The rest of a door gripper is a 3 mm stainless sheet, 410 mm long, carried in the middle by two upright plates and loaded near its ends by the door's hem. This rib stiffens one half of it from below; there are four in each tool and 48 a year. From the middle of the rest, the carrying plate's outer face is at 26 mm, the centre of the door's pad at 192.5 mm and the sheet's end at 205 mm. The carrying plate is 29 mm deep under the sheet. If the door stands on one pad only, the more heavily loaded rib takes 187 N there. The hall is humid.

This is a cantilever with its load near the tip, so the depth can fall with the bending moment. I cut it by laser from 3 mm 304, the same thickness as the sheet it is welded to.

At the root the moment is 187 × 166.5 = 31 N m. A depth of 26 mm gives 338 mm³ and 92 MPa, and leaves 3 mm of the carrying plate below for a weld. The depth stays at 26 mm as far as 70 mm out, then tapers to 5 mm at the tip. At 150 mm out, 13 mm of depth is left and the stress is again about 92 MPa, so little metal is idle. These figures leave out the help of the sheet.

The tip stops 5 mm short of the sheet's end, so no corner sticks out beside the door.

The model, in build123d:

```python
"""Rest rib."""

from build123d import *

thin_t = 3
spine_w = 40
fork_t = 6
rest_length = 410
rest_rib_h = 26
UP = (0, 0, 1)


def outline(*corners):
    """A flat shape through corners (x, y), or (x, y, radius) where one is rounded."""
    with BuildSketch() as shape:
        Polygon(*[c[:2] for c in corners], align=None)
        for x, y, *radius in corners:
            if radius:
                fillet(shape.vertices().sort_by_distance((x, y, 0))[0], radius[0])
    return shape.sketch


root, tip = spine_w / 2 + fork_t, rest_length / 2 - 5
with BuildPart() as rib:
    extrude(outline((root, 0), (root, -rest_rib_h), (70, -rest_rib_h, 60), (tip, -5, 2), (tip, 0)), thin_t, UP)

result = rib.part
```
